One of two fingers that clamp an archive box by its sides hangs from a jaw with three M4 screws, at 42, 42 and 61 mm behind and 72, 52 and 60 mm below the centre of a robot's tool flange, while the gripper's body fills the space from 39 mm ahead to 33 mm behind that centre, down to 136 mm. The box's spine stands at least 18 mm ahead of the centre, and a 3 mm rubber pad on the finger presses the box with 61 N about 130 mm ahead and 290 mm below. Neighbouring boxes leave only 11 mm beside it, pad included, and the finger must part them as it enters; 100 a year.

Beside the box there is room for 5 mm of metal and the pad, with 3 mm to spare; behind the spine there is room for more. I mill the blade from 12 mm 7075-T6. The outer face stays flat, and the inner one is hollowed to 5 mm from 18 mm ahead of the flange's centre.

The 61 N act 113 mm beyond that step. The strap below the lowest window is 31 x 5 mm there, so even alone it sees 61 x 113 / 129 = 53 MPa, small for this alloy.

The head sits behind the gripper's body, and a slanting shank passes under it to the blade. Windows between diagonal bars lighten the shank, and four slots the blade.

The nose is 7 mm thick and bevelled on both sides to a 1 mm edge, to part the boxes. It shields the pad's front edge, yet the pad still stands 1 mm proud of it. The M4 threads are 8.2 mm deep and don't break through the outer face.

CAD program (FreeCAD, mm):

```python
"""Near blade. The -y blade hangs on the upper jaw, the +y one on the lower."""

import math
import FreeCAD as App
import Part
from FreeCAD import Vector

Y = Vector(0, 1, 0)
PITCH = {2: 0.4, 2.5: 0.45, 3: 0.5, 4: 0.7, 5: 0.8, 6: 1, 8: 1.25, 10: 1.5}
BODY_BOTTOM = -136
PINION_Z = -86
OPENING = 48
SHANK, BLADE, BLADE_THREAD, SHANK_FROM = 12, 5, 8.2, -18  # the outer face is flat; the shank is thicker on the inside, from behind the box's spine on
NOSE_THICK, NOSE_LENGTH, NOSE_BEVEL, NOSE_EDGE = 7, 12, 10, 1  # bevelled on both sides, it parts the boxes and shields the pad's edge
BLADE_SCREWS = ((42, 14), (42, 34), (61, 26))  # x, and distance from the pinion's axis
BLADE_LOW, BLADE_HIGH, BLADE_TIP, BLADE_HEEL, BLADE_SLOPE = -333, -257, -188, -27, 61
SHANK_WIDTH, SHANK_BARS, TRUSS_LOW, TRUSS_HIGH, TRUSS_BARS, TRUSS_PITCH, TRUSS_RADIUS = 62, (12, 7), -286, -148, 4, 31, 2
BLADE_HEAD = ((96, -84), (54, -20, 12), (35, -20), (35, BODY_BOTTOM - 2))
BLADE_SLOTS, BLADE_SLOT_PITCH, BLADE_SLOT_AT, BLADE_SLOT = 4, 17.5, (-143, -306), (34, 6)
BLADE_HOLE, BLADE_HOLES = 3, ((-14, -293), (87, -81))


def outline(points, y):
    """A face at y through corners (x, z) or, rounded, (x, z, radius)."""
    corners = [Vector(p[0], y, p[1]) for p in points]
    bends = []
    for k, (p, here) in enumerate(zip(points, corners)):
        if len(p) > 2:
            radius = p[2]
            before = (corners[k - 1] - here).normalize()
            after = (corners[(k + 1) % len(corners)] - here).normalize()
            half = before.getAngle(after) / 2
            reach = radius / math.tan(half)
            middle = (before + after).normalize() * (radius / math.sin(half) - radius)
            bends.append((here + before * reach, here + middle, here + after * reach))
        else:
            bends.append((here,))
    edges = []
    for k, bend in enumerate(bends):
        edges.append(Part.LineSegment(bends[k - 1][-1], bend[0]).toShape())
        if len(bend) > 1:
            edges.append(Part.Arc(*bend).toShape())
    return Part.Face(Part.Wire(edges))


def slot(x, y, z, length, width, angle):
    """A face at y with round ends, centred on x and z."""
    turn = math.radians(angle)
    along = Vector(math.cos(turn), 0, math.sin(turn))
    aside = Vector(-math.sin(turn), 0, math.cos(turn)) * (width / 2)
    centre = Vector(x, y, z)
    a, b = centre - along * ((length - width) / 2), centre + along * ((length - width) / 2)
    return Part.Face(Part.Wire([
        Part.LineSegment(a - aside, b - aside).toShape(),
        Part.Arc(b - aside, centre + along * (length / 2), b + aside).toShape(),
        Part.LineSegment(b + aside, a + aside).toShape(),
        Part.Arc(a + aside, centre - along * (length / 2), a - aside).toShape(),
    ]))


def drilled(places, diameter, depth, way):
    return [Part.makeCylinder(diameter / 2, depth, p, way) for p in places]


def tapped(places, size, depth, way):
    """Blind threads, with the tap drill two pitches deeper."""
    core = round(size - PITCH[size], 2)
    return drilled(places, size, depth, way) + drilled(places, core, depth + 2 * PITCH[size], way)


def blade_screws(y):
    """From inside, through the jaw's tongue."""
    return [Vector(x, y, PINION_Z + z) for x, z in BLADE_SCREWS]


def slant(z, inset=0):
    """x and z of a point of the blade, inset from its slanting rear edge."""
    return BLADE_HEEL + (z - BLADE_LOW) / math.tan(math.radians(BLADE_SLOPE)) - inset, z


BLADE_LENGTH = BLADE_HEEL - BLADE_TIP
NOSE_AT = BLADE_LENGTH - NOSE_LENGTH


def blade_sketch(y):
    """Head, lattice shank and slotted blade."""
    head_x, neck, bay, lowest = BLADE_HEAD[0][0], BLADE_HEAD[-1][1], TRUSS_PITCH, TRUSS_HIGH - TRUSS_BARS * TRUSS_PITCH
    front, back = SHANK_WIDTH - SHANK_BARS[0], SHANK_BARS[1]
    corners = [(*slant(BLADE_LOW, BLADE_LENGTH), 2), (*slant(BLADE_LOW), 2),
               (head_x, BLADE_LOW + (head_x - BLADE_HEEL) * math.tan(math.radians(BLADE_SLOPE))), *BLADE_HEAD,
               slant(neck, SHANK_WIDTH), (*slant(BLADE_HIGH, SHANK_WIDTH), 2), (*slant(BLADE_HIGH, BLADE_LENGTH), 2)]
    windows = [[slant(TRUSS_HIGH - bay + 4, back), slant(TRUSS_HIGH, back), slant(TRUSS_HIGH, front - 5)],
               [slant(TRUSS_LOW, back), slant(lowest - 4, back), slant(lowest + bay - 4, front), slant(TRUSS_LOW, front)]]
    windows += [[slant(z - bay + 4, back), slant(z - 4, back), slant(z + bay - 4, front), slant(z + 4, front)]
                for z in range(lowest + bay, TRUSS_HIGH, bay)]
    cuts = [outline([(*p, TRUSS_RADIUS) for p in window], y) for window in windows]  # between the shank's diagonal bars
    cuts += [slot(BLADE_SLOT_AT[0] + k * BLADE_SLOT_PITCH, y, BLADE_SLOT_AT[1], *BLADE_SLOT, BLADE_SLOPE)
             for k in range(BLADE_SLOTS)]
    return outline(corners, y).cut(cuts).Faces[0]


def nose_bevels(side):
    """The wedges that cut the outer and the inner bevel, along the slanting front edge."""
    x, z = slant(BLADE_LOW - 10, BLADE_LENGTH - NOSE_BEVEL)
    top_x, top_z = slant(BLADE_HIGH + 10, BLADE_LENGTH - NOSE_BEVEL)
    wedges = []
    for way, inset in ((side, 0), (-side, NOSE_THICK)):
        crease = Vector(x, side * (OPENING / 2 + SHANK - inset), z)
        out = Vector(-NOSE_BEVEL, -way * (NOSE_THICK - NOSE_EDGE) / 2, 0)
        clear = Vector(-2 * NOSE_BEVEL, way * NOSE_THICK, 0)
        wedge = Part.Face(Part.makePolygon([crease, crease + out * 2, crease + clear, crease]))
        wedges.append(wedge.extrude(Vector(top_x - x, 0, top_z - z)))
    return wedges


def box_room():
    """x and z of the corners of the inner face's hollow, in which the box lies: up behind the nose, and down before the shank."""
    low = BLADE_LOW - 10
    high = BLADE_LOW + (SHANK_FROM + SHANK_WIDTH - BLADE_HEEL) * math.tan(math.radians(BLADE_SLOPE)) + 10
    return [slant(low, NOSE_AT), slant(high, NOSE_AT), (SHANK_FROM, high), (SHANK_FROM, low)]


def blade_holes(side):
    return [Vector(x, side * OPENING / 2, z) for x, z in BLADE_HOLES]


side = -1
inside = side * OPENING / 2
outward = Y * side

blade = blade_sketch(inside).extrude(outward * SHANK)
blade = blade.cut(outline(box_room(), inside).extrude(outward * (SHANK - BLADE)))
nose = box_room()[:2]
nose_room = outline(nose + [(x - 2 * NOSE_LENGTH, z) for x, z in nose[::-1]], inside)
blade = blade.cut(nose_room.extrude(outward * (SHANK - NOSE_THICK)))
for bevel in nose_bevels(side):
    blade = blade.cut(bevel)
for hole in tapped(blade_screws(inside), 4, BLADE_THREAD, outward):
    blade = blade.cut(hole)
for hole in drilled(blade_holes(side), BLADE_HOLE, SHANK, outward):
    blade = blade.cut(hole)

result = blade.removeSplitter()
Part.show(result)
```
